Design jaw number one of a scroll chuck that grips pipe and flanges from 168 to 406 mm outside diameter. Radii are from the chuck's axis, heights from the table's face.

The jaw slides in a slot 28.1 mm wide, which begins at 130 mm radius, and whose floor is at 35.5 mm and whose top is at 63 mm. Tongues 3.8 mm deep stand out from both walls between 46.05 and 52.95 mm.

The scroll below has a spiral groove 6.7 mm wide, pitch 12.7 mm, from 35.7 to 40.2 mm high and between about 158 and 201 mm radius. With the jaw fully out, its inner end at 165 mm, the grooves' middles pass under it at 176.1 and 188.8 mm. The jaw then travels 90 mm inward.

It presses with 1.5 kN on hot, scaly steel. 300 a year.

One plain gripping face can't cover the range with 90 mm of travel, so the jaw is stepped. Its inner end closes on 150 to 330 mm. A second face, 79 mm further out and up to 112 mm high, closes on 308 to 488 mm. Both have grooves 2 mm wide and 1 mm deep, to bite through scale.

The body is 28 mm wide and 115 mm long, with 7 mm side grooves for the tongues. Fully in, 60 mm of it is still in the slot, which begins at 130 mm radius, and 53 mm is guided, as the 7 mm bevels at its outer end don't touch the walls.

Eight teeth, 6.3 mm thick, sit underneath at the scroll's pitch, the first 11 mm from the inner end. The spiral's radius changes as the jaw moves, so a tooth shaped to one turn would jam in another. I make both flanks convex at 120 mm radius, tighter than any turn.

It is milled from 42CrMo4 and hardened, for the serrations' sake.

The model, in CadQuery:

```python
"""First jaw. x runs outward from its inner end, and z up from the table's face."""

import cadquery as cq
from math import ceil, floor, sqrt

CHUCK_TOP = 57
GUIDE_HEIGHT = 6
JAW_WAYS = (0, 120, 240)
SCROLL_PITCH = 12.7
SCROLL_START_R = 158
SCROLL_WAY = 28  # from the first jaw
TOOTH_Z, TOOTH_HEIGHT, TOOTH_T, TOOTH_R = 36, 4.5, 6.3, 120
JAW_WIDTH = 28
JAW_LENGTH = 115
JAW_LOW = 73
JAW_TALL = 112
JAW_STEP = 36
JAW_BEVEL = 7
JAW_AT = 165
TONGUE_Z = 46
TONGUE_T = 7
TONGUE_DEPTH = 4
GRIP_GROOVE, GRIP_DEPTH, GRIP_PITCH = 2, 1, 4  # serrations of the gripping faces
GRIP_GROOVES = [(x, z) for x, low, high in ((0, CHUCK_TOP + GUIDE_HEIGHT + 1, JAW_LOW), (JAW_LENGTH - JAW_STEP, JAW_LOW + 3, JAW_TALL)) for z in range(low, high - GRIP_PITCH, GRIP_PITCH)]


def jaw_teeth(number):
    """The middles of a jaw's teeth from its inner end: each jaw's lie a third of a pitch further out."""
    groove = SCROLL_START_R + SCROLL_PITCH * (0.5 + (JAW_WAYS[number - 1] - SCROLL_WAY) / 360) - JAW_AT
    first, last = ceil((JAW_BEVEL - groove) / SCROLL_PITCH), floor((JAW_LENGTH - JAW_BEVEL - groove) / SCROLL_PITCH)
    return [groove + k * SCROLL_PITCH for k in range(first, last + 1)]


number = 1

# a tooth is the lens between two arcs, which meet at its tips
tip = sqrt(TOOTH_R**2 - (TOOTH_R - TOOTH_T / 2) ** 2)
tooth = (
    cq.Workplane("XY", origin=(0, 0, TOOTH_Z))
    .moveTo(0, -tip)
    .threePointArc((TOOTH_T / 2, 0), (0, tip))
    .threePointArc((-TOOTH_T / 2, 0), (0, -tip))
    .close()
    .extrude(TOOTH_HEIGHT)
)

root, step = TOOTH_Z + TOOTH_HEIGHT, JAW_LENGTH - JAW_STEP
side_view = [(0, root), (JAW_LENGTH, root), (JAW_LENGTH, JAW_TALL), (step, JAW_TALL), (step, JAW_LOW), (0, JAW_LOW)]
jaw = cq.Workplane("XZ").polyline(side_view).close().extrude(JAW_WIDTH, both=True)
for x in jaw_teeth(number):
    jaw = jaw.union(tooth.translate((x, 0, 0)))

# the plan, with bevelled corners, trims the body and the teeth
plan = (
    cq.Workplane("XY")
    .box(JAW_LENGTH, JAW_WIDTH, JAW_TALL, centered=(False, True, False))
    .edges("|Z")
    .chamfer(JAW_BEVEL)
)
jaw = jaw.intersect(plan)

tongue_ways = (
    cq.Workplane("YZ")
    .pushPoints([(side * JAW_WIDTH / 2, TONGUE_Z) for side in (-1, 1)])
    .box(2 * TONGUE_DEPTH, TONGUE_T, JAW_LENGTH, centered=(True, False, False))
)
grip = (
    cq.Workplane("XZ")
    .pushPoints(GRIP_GROOVES)
    .box(2 * GRIP_DEPTH, GRIP_GROOVE, JAW_WIDTH, centered=(True, False, True))
)

result = jaw.cut(tongue_ways).cut(grip)
```
